In a motor-driven tool lock, a quarter turn of one vertical shaft must turn four small spindles by 396° each. This is the gear on the shaft. Datum: the flat top of the gear housing, z = 0.

- Shaft: 7.98 mm, with a 2 × 2 × 8 mm key that stands out to 4.8 mm from the axis, between z = 0.25 and 8.25. Peak torque 3 N·m.
- It rests on a bearing's inner ring, 10.6 mm round, at z = 0, and touches nothing else there; the bearing's fixed part begins at 11 mm diameter. A shim and clip hold it down at z = 8.5.
- Pinions: 20 teeth, module 0.5, axes at 27 mm radius, faces from z = 0.1 to 5.1.
- Nuts 10 mm round sit on the pinions from z = 5.1 up.
- It carries a 3 × 6 mm stop pin at 18.2 mm radius, 135° counter-clockwise from the key seen from above, reaching down to z = −1.5.
- Greased, slow and occasional; 60 a year.

396° from 90° is a ratio of 4.4, so the gear has 88 teeth. With module 0.5 its 22 mm pitch radius and the pinion's 5 mm add up to the 27 mm given.

I choose free-cutting brass, which is easy to tooth and, greased, good enough for slow and occasional turns. Bore, hub and tip circle are turned in one chucking; pin hole, keyway and teeth follow, so the teeth run true to the shaft.

The toothed disc is 4 mm thick, from z = 0.5 to 4.5. That keeps it 0.6 mm under the nuts, which overhang its rim. A 10.8 mm foot lifts it off the housing and bears on the inner ring. Above, a 14 mm hub brings the height to 8.5 mm and gives the key its full length: 3 N·m at 4.4 mm radius is 680 N, on 0.8 × 6 mm of straight flank, or about 142 MPa. The stop pin is pressed into a 2.97 mm hole.

CAD program (CadQuery, mm):

```python
"""Wheel."""

import math
import cadquery as cq

STOP_HOLE_D = 2.97
STOP_R = 18.2
MODULE = 0.5
WHEEL_TEETH = 88
BACKLASH = 0.03
WHEEL_T = 4
WHEEL_LIFT, WHEEL_FOOT_D, HUB_D, HUB_H = 0.5, 10.8, 14, 4
SHAFT_D = 8
KEY_W = 2
KEYWAY_TO = 4.9
WHEEL_H = WHEEL_LIFT + WHEEL_T + HUB_H


def turned(x, y, angle):
    c, s = math.cos(math.radians(angle)), math.sin(math.radians(angle))
    return (x * c - y * s, x * s + y * c)


STOP_ANGLE = 135  # where the stop pin stands with the lock open


def gear_outline(teeth):
    """Involute spur teeth of 20 degrees, one of them on +X."""
    pitch_r = MODULE * teeth / 2
    base_r, tip_r, root_r = pitch_r * math.cos(math.radians(20)), pitch_r + MODULE, pitch_r - 1.25 * MODULE
    mid_r, step = (root_r + tip_r) / 2, 360 / teeth

    def involute(r):
        a = math.acos(base_r / r)
        return math.tan(a) - a

    def half(r):
        return math.degrees((math.pi * MODULE / 2 - BACKLASH) / (2 * pitch_r) + involute(pitch_r) - involute(r))

    def at(r, k, side):
        return turned(r, 0, k * step + side * half(r))

    outline = cq.Workplane("XY", origin=(0, 0, WHEEL_LIFT)).moveTo(*at(root_r, 0, -1))
    for k in range(teeth):
        if k > 0:
            outline = outline.lineTo(*at(root_r, k, -1))
        outline = (
            outline.threePointArc(at(mid_r, k, -1), at(tip_r, k, -1))
            .lineTo(*at(tip_r, k, 1))
            .threePointArc(at(mid_r, k, 1), at(root_r, k, 1))
        )
    return outline.close()


foot = cq.Workplane("XY").circle(WHEEL_FOOT_D / 2).extrude(WHEEL_LIFT)
hub = cq.Workplane("XY", origin=(0, 0, WHEEL_H - HUB_H)).circle(HUB_D / 2).extrude(HUB_H)
bore = cq.Workplane("XY").circle(SHAFT_D / 2).extrude(WHEEL_H)
keyway = cq.Workplane("XY").box(KEYWAY_TO, KEY_W, WHEEL_H, centered=(False, True, False))
stop_hole = (
    cq.Workplane("XY")
    .moveTo(*turned(STOP_R, 0, STOP_ANGLE))
    .circle(STOP_HOLE_D / 2)
    .extrude(WHEEL_H)
)

result = (
    gear_outline(WHEEL_TEETH)
    .extrude(WHEEL_T)
    .union(foot)
    .union(hub)
    .cut(bore.union(keyway))
    .cut(stop_hole)
)
```
